The lowest structural plate of an indoor robot ties together its wheel guides, pillars and sensor mounts. 100 a year. Datum: plate centre, x across, y fore and aft, mm.

- Underside 30 above the floor, inside a drum 632 across.
- Two wheels, 170 diameter and 48 wide, centred at x ±210. They leave downward with their axles, which reach in to x ±126, and a 44 × 64 clamp at (±150, 0).
- Four castors pivot at (±167, ±199). Each leaves downward with a 138 × 76 mount, corners R14.
- Six pillars, M6, at (±94, ±258) and (±275, 0); screw heads flush below.
- Four 12 mm guide posts, M6, at (±150, ±55), aligned at assembly. Each foot pushes up to 80 N fore and aft.
- M4 fixings from above at (±60, ±226), (±60, ±274), (135, -99), (245, -99), (-135, 99) and (-245, 99).
- Hands and cables touch its edges.

Everything here lies in one plane, so a flat plate will do: 6 mm aluminium 5052, laser-cut to 600 mm diameter and anodised. The thickness gives the M4 screws more than a diameter of thread, so no nuts are needed underneath.

The openings follow what must drop through them. The wheel slots are 64 × 178, leaving 8 mm a side and 4 mm at each end. Windows of 80 × 70 join them for axle and clamp. The castor mount's corners reach 74 mm from its pivot, so round notches of 76 mm radius let it out at any angle.

The pillar holes are countersunk from below. The guide posts get plain 6.6 mm holes: the 0.3 mm of float lets them line up with their slides before the screws clamp them against the 80 N.

The outline and the large openings are chamfered 0.5 mm on both faces for hands and leads, and the threads' mouths are countersunk underneath.

The part in FreeCAD (millimetres):

```python
"""Base plate; its underside is on z = 0, not at its height above the floor."""

import math
import FreeCAD as App
import Part
from FreeCAD import Vector

FIN_BEARINGS = (-40, 40, -140, 140)
PLATE_T = 6
PLATE_D = 600
BASE_BREAK = 0.5  # hands reach under the base plate, and leads pass over its rim: its cut edges are chamfered on both faces, its open threads from below
PILLAR_CIRCLE = 275
PILLAR_BEARINGS = (20, 90, 160)
WHEEL_D = 170
WHEEL_W = 48
TRACK = 420
WHEEL_SLOT, AXLE_WINDOW = (WHEEL_W + 16, WHEEL_D + 8), (80, 70)  # with its clamp undone, a motor drops out through the base plate
GUIDE_X = 150
GUIDE_Y = 55
CASTOR_CIRCLE, CASTOR_WELL = 260, 152  # a castor stands in each fin, a bulge of the drum that gives it room to swing; it comes out downward with its mount
BRIDGE_Y = 200
BRIDGE_AHEAD = 50
BRIDGE_PITCH = (120, 48)
GROMMET_AT = (108, 112)
LEAD_CLIP_X, LEAD_CLIP_Y = (135, 245), 4 - GROMMET_AT[1]  # two clips hold each safety edge's lead on the base plate, between tyre and castor
LEAD_CLIP_SCREW = 9
CLEAR = {3: 3.4, 4: 4.5, 5: 5.5, 6: 6.6, 8: 9}
SINK = 2.24  # ISO 10642 heads, in diameters


def cos(angle):
    return math.cos(math.radians(angle))


def sin(angle):
    return math.sin(math.radians(angle))


def grid(dx, dy, x=0, y=0):
    """The four corners of a hole pattern."""
    return [(x + i * dx / 2, y + j * dy / 2) for j in (-1, 1) for i in (-1, 1)]


def around(radius, bearing):
    return Vector(radius * sin(bearing), -radius * cos(bearing), 0)


def spots(end, points):
    """Where points of a placed piece lie in plan."""
    return [Vector(end * x, end * y, 0) for x, y in points]


ENDS = (1, -1)  # left and right drive; front and rear sensors
PILLARS = [around(PILLAR_CIRCLE, s * a) for a in PILLAR_BEARINGS for s in (-1, 1)]
GUIDES = [p for end in ENDS for p in spots(end, [(GUIDE_X, -GUIDE_Y), (GUIDE_X, GUIDE_Y)])]
LEAD_CLIP_SCREWS = [p for end in ENDS for p in spots(end, [(x, LEAD_CLIP_Y + LEAD_CLIP_SCREW) for x in LEAD_CLIP_X])]
BRIDGE_FEET = grid(*BRIDGE_PITCH, y=-BRIDGE_Y - BRIDGE_AHEAD)
BASE_TAPPED = [*(p for end in ENDS for p in spots(end, BRIDGE_FEET)), *LEAD_CLIP_SCREWS]


def arc(start, middle, end):
    return Part.Arc(start, middle, end).toShape()


def base_outline():
    """The disc with its castor wells, their corners rounded."""
    rim, well, r = PLATE_D / 2, CASTOR_WELL / 2, 6
    # bearing from a well's middle to the centres of its corner roundings
    swing = math.degrees(math.acos(
        (CASTOR_CIRCLE**2 + (rim - r)**2 - (well + r)**2) / (2 * CASTOR_CIRCLE * (rim - r))))
    bearings = sorted(FIN_BEARINGS)
    edges = []
    for a, following in zip(bearings, bearings[1:] + [bearings[0] + 360]):
        centre = around(CASTOR_CIRCLE, a)
        corners = []
        for b in (a - swing, a + swing):
            c = around(rim - r, b)
            on_rim = around(rim, b)
            on_well = centre + (c - centre) * (well / (well + r))
            bisector = (on_rim - c) + (on_well - c)
            corners.append((on_rim, c + bisector * (r / bisector.Length), on_well))
        (rim_1, mid_1, well_1), (rim_2, mid_2, well_2) = corners
        edges += [
            arc(rim_1, mid_1, well_1),
            arc(well_1, around(CASTOR_CIRCLE - well, a), well_2),
            arc(well_2, mid_2, rim_2),
            arc(rim_2, around(rim, (a + following) / 2), around(rim, following - swing)),
        ]
    return Part.Face(Part.Wire(edges))


def opening(dx, dy, radius, x):
    """A cutter for a rounded rectangular opening centred on (x, 0)."""
    box = Part.makeBox(dx, dy, PLATE_T, Vector(x - dx / 2, -dy / 2, 0))
    return box.makeFillet(radius, [e for e in box.Edges if e.BoundBox.ZLength > PLATE_T / 2])


def countersunk(p, radius, sink_radius):
    """A cutter for a hole with a 90 degree countersink in the underside."""
    depth = sink_radius - radius
    cone = Part.makeCone(sink_radius, radius, depth, p)
    return cone.fuse(Part.makeCylinder(radius, PLATE_T, p + Vector(0, 0, depth)))


plate = base_outline().extrude(Vector(0, 0, PLATE_T))
for side in (-1, 1):
    plate = plate.cut(opening(*WHEEL_SLOT, 10, side * TRACK / 2))
    plate = plate.cut(opening(*AXLE_WINDOW, 6, side * (GUIDE_X + 10)))
plate = plate.makeChamfer(BASE_BREAK, [e for e in plate.Edges if e.BoundBox.ZLength < PLATE_T / 2])

for p in GUIDES:
    plate = plate.cut(Part.makeCylinder(CLEAR[6] / 2, PLATE_T + 2, p - Vector(0, 0, 1)))
for p in BASE_TAPPED:
    plate = plate.cut(countersunk(p, 2, 2 + BASE_BREAK))
for p in PILLARS:
    plate = plate.cut(countersunk(p, CLEAR[6] / 2, SINK * 3))

result = plate
Part.show(result)
```
